Needed at 1,000 a year: the body of a hand key that tightens a lathe chuck, taking 25 N m from a cross bar 9.53 mm thick and 170 mm long, pushed with about 150 N at each end, into an 8 mm square socket, 9 mm deep, in a pinion's end face. A key left in the chuck must come right out when let go, even straight upward, so the body also carries a coil spring of 13 mm bore, 15 mm outside diameter, 26 mm free length and 0.74 N/mm, which lands on the face around the socket. That face lies 1 mm inside the chuck's round rim, and the hands on the bar need at least 40 mm beyond the rim.

The square decides the steel. At 7.9 mm across, 0.1 mm under the socket, it sees 25 N m / (0.208 × 7.9³ mm³) = about 245 MPa in shear; mild steel yields near 135 MPa. I use 42CrMo4, turned, milled and hardened. The square is cut on a 10.5 mm round, so its corners stay clear of the socket's.

The spring's end coil grips a 13.1 mm seat, backed by a shoulder 23 mm from the tip. The free spring therefore stands 3 mm past the tip. Seated, it is squeezed 12 mm and pushes with 9 N. As the tip leaves the socket it still gives 3 × 0.74 = 2.2 N, more than the 1.8 N weight of key and bar.

The 16 mm shank covers the 15 mm spring and leaves 3.2 mm of steel each side of the bar's hole. That hole is honed to 9.5 mm, so the bar is a press fit. Placed 58 mm from the tip, it keeps the bar 43 mm clear of the rim.

CAD program (build123d, mm):

```python
"""Chuck key."""

from build123d import *

EDGE = 0.5
SOCKET = 8
WRENCH_D, WRENCH_L, WRENCH_SHANK_Z = 16, 72, 23
WRENCH_TIP_D, WRENCH_TIP_L, WRENCH_SQUARE = 10.5, 12, SOCKET - 0.1
BAR_HOLE = 9.5
BAR_Z = 58
SPRING_D = 15
SPRING_WIRE = 1
SPRING_BORE = SPRING_D - 2 * SPRING_WIRE
SPRING_SEAT_D, SPRING_SEAT_L = SPRING_BORE + 0.1, 3  # gripped by the end coil
OUT = (Align.MIN, Align.CENTER, Align.MIN)


def radial(r, angle, z):
    """A place at radius r whose z points away from the axis."""
    return Rot(Z=angle) * Pos(r, 0, z) * Rot(Y=90)


def half_section(points):
    """The face through (r, z) points, to be revolved about Z."""
    return Face(Wire.make_polygon([(r, 0, z) for r, z in points]))


def band(d, z0, z1, edge0=0, edge1=0):
    """(r, z) points of one diameter from z0 to z1, with chamfers; a bore's are negative."""
    r, way = d / 2, 1 if z1 > z0 else -1
    points = [(r - edge0, z0), (r, z0 + way * abs(edge0)), (r, z1 - way * abs(edge1)), (r - edge1, z1)]
    return list(dict.fromkeys(points))


WRENCH_TIP = [*band(WRENCH_TIP_D, 0, WRENCH_SHANK_Z - SPRING_SEAT_L, EDGE), *band(SPRING_SEAT_D, WRENCH_SHANK_Z - SPRING_SEAT_L, WRENCH_SHANK_Z, 1)]

with BuildPart() as key:
    revolve(half_section([(0, 0), *WRENCH_TIP, *band(WRENCH_D, WRENCH_SHANK_Z, WRENCH_L, 0, EDGE), (0, WRENCH_L)]))
    with PolarLocations(WRENCH_SQUARE / 2, 4):
        Box(WRENCH_D, WRENCH_D, WRENCH_TIP_L, align=OUT, mode=Mode.SUBTRACT)
    with Locations(radial(0, 0, BAR_Z)):
        Hole(BAR_HOLE / 2)

result = key.part
```
